- Closes the head of a busbar adapter and guides three insulated leads out to a breaker.
- Datum: height forward from the bars' front plane, z from the adapter's foot, x from centre.
- Opening in the carrier: x ±19.85, z 226 to 258.5, floor at height 17, front face at height 24. The floor is open at x ±17.5, z 240.5 to 258.4, where the leads come through, and out to x ±19.75 at z 240.5 to 249.5, beside the ledges.
- To hold on to: a ledge on each side, inner edge at x ±19.75, underside at height 12, z 241 to 249.
- Leads: Ø6 over the insulation, at x −13, 0 and 13, z 253.5. They are bent by hand after fitting and must not be nicked. The part is threaded over them while they are straight.
- Live parts at 690 V lie behind it; a finger must not get in.
- Dry cabinet, 20,000 a year.

A closed face with round holes keeps fingers out better than a slot, and since the leads are still straight at assembly, it can simply be threaded over them. The exits are Ø7.2, 0.6 mm clear of the insulation all round, and their mouths are rounded to 0.5 mm because the leads are bent across them.

The cap snaps in without screws. Slits free an arm in each side wall, 1.2 mm thick and about 10 mm long from the face to the catch. Its barb grips 0.7 mm behind the ledge: 3 × 1.2 × 0.7 / (2 × 10.2²) = 1.2 % strain, once.

It is injection moulded in PA6-GF30 V0, flame-retardant and insulating. The face is 2 mm thick, the back is hollow and drafted, and the tool halves meet in the middle of the exits so that both rounded mouths release. The outside is 0.1 to 0.3 mm clear of the opening all round.

The part in OpenSCAD (millimetres):

```openscad
// Lead cap.

$fn = 96;

DRAFT = 0.6;
WALL = 2;
PLAY = 0.2;
LEAD_PITCH = 13;
BASE_H = 15;
CHEEK_Z = 226;
FLOOR_H = BASE_H + WALL;
TOP_H = 24;
RIB_IN = 17;
CAP_HALF = 19.8;
CAP_TOP = 258.5;
SLOPE_Z = [230, 237.5];
EXIT_Z = 253.5;
EXIT_D = 7.2;
EXIT_R = 0.5;
EXITS = [for (i = [-1:1]) [i * LEAD_PITCH, EXIT_Z]];
CAP_SNAP = [241, 249];
CAP_BARB = 0.8;
CAP_WALL = 1.2;
LEDGE_H = BASE_H - 3;
eps = 0.01;

function about(middle, half) = [middle - half, middle + half];
function wider(span, by) = [span[0] - by, span[1] + by];

// A rectangular pad or pocket from height start to height end, narrowing by the draft, or to the span ends_at.
// Heights run along -y. A cutter runs on past its start and end by the two lengths in over.
module pad(xs, zs, start, end, ends_at = undef, over = [0, 0]) {
    deep = abs(end - start);
    lean = deep * tan(DRAFT);
    ends = is_undef(ends_at) ? wider(zs, -lean) : ends_at;
    points = [
        for (t = [-over[0] / deep, 1 + over[1] / deep])
            let (
                x0 = xs[0] + t * lean,
                x1 = xs[1] - t * lean,
                y = -(start + t * (end - start)),
                z0 = zs[0] + t * (ends[0] - zs[0]),
                z1 = zs[1] + t * (ends[1] - zs[1])
            )
            each [[x0, y, z0], [x1, y, z0], [x1, y, z1], [x0, y, z1]]
    ];
    faces = [[0, 1, 2, 3], [7, 6, 5, 4], [1, 0, 4, 5], [2, 1, 5, 6], [3, 2, 6, 7], [0, 3, 7, 4]];
    polyhedron(points, end > start ? faces : [for (f = faces) [f[3], f[2], f[1], f[0]]]);
}

// A profile in (x, height) on one side, extruded along the length.
module along(points, side, zs) {
    translate([0, 0, zs[0]])
        linear_extrude(zs[1] - zs[0])
            polygon([for (p = points) [side * p[0], -p[1]]]);
}

// A round hole through the cap's face, with both mouths rounded.
module exit_hole() {
    mouth = EXIT_D / 2 + EXIT_R;
    rotate_extrude()
        polygon([
            [0, -eps],
            [mouth, -eps],
            for (a = [270:-7.5:180]) [mouth + EXIT_R * cos(a), EXIT_R + EXIT_R * sin(a)],
            for (a = [180:-7.5:90]) [mouth + EXIT_R * cos(a), WALL - EXIT_R + EXIT_R * sin(a)],
            [mouth, WALL + eps],
            [0, WALL + eps]
        ]);
}

// The room behind the cap's face, and the slits that free its snap arms.
module cap_hollow() {
    pad(about(0, CAP_HALF - 0.15 - CAP_WALL), [SLOPE_Z[0] + 2.8, CAP_TOP + 1], FLOOR_H, TOP_H - WALL,
        ends_at = [SLOPE_Z[1] + 0.7, CAP_TOP + 0.9], over = [eps, 0]);
    for (z = wider(CAP_SNAP, 0.6))
        pad(about(0, CAP_HALF + 1), about(z, 0.6), FLOOR_H, TOP_H - WALL, over = [eps, 0]);
}

x = CAP_HALF - 0.15;
catch = LEDGE_H - PLAY;

module cap() {
    difference() {
        pad(about(0, x), wider([CHEEK_Z, CAP_TOP], -0.15), FLOOR_H, TOP_H);
        pad(about(0, RIB_IN), [CHEEK_Z - 1, SLOPE_Z[1]], TOP_H, FLOOR_H,
            ends_at = [CHEEK_Z - 0.9, SLOPE_Z[0]], over = [eps, eps]);
        cap_hollow();
        // round exits with rounded mouths, through which the leads pass freely
        for (p = EXITS)
            translate([p[0], -TOP_H, p[1]])
                rotate([-90, 0, 0])
                    exit_hole();
    }
    // barbs that catch behind the carrier's ledges, each rooted in its snap arm
    for (s = [-1, 1])
        along([
            [x, FLOOR_H],
            [x + 0.05, catch],
            [x + CAP_BARB, catch],
            [x + CAP_BARB, catch - 0.3],
            [x - 0.4, catch - WALL],
            [x - CAP_WALL + 0.08, catch - WALL],
            [x - CAP_WALL, FLOOR_H],
            [x - CAP_WALL / 2, FLOOR_H + 0.5]
        ], s, CAP_SNAP);
}

cap();
```
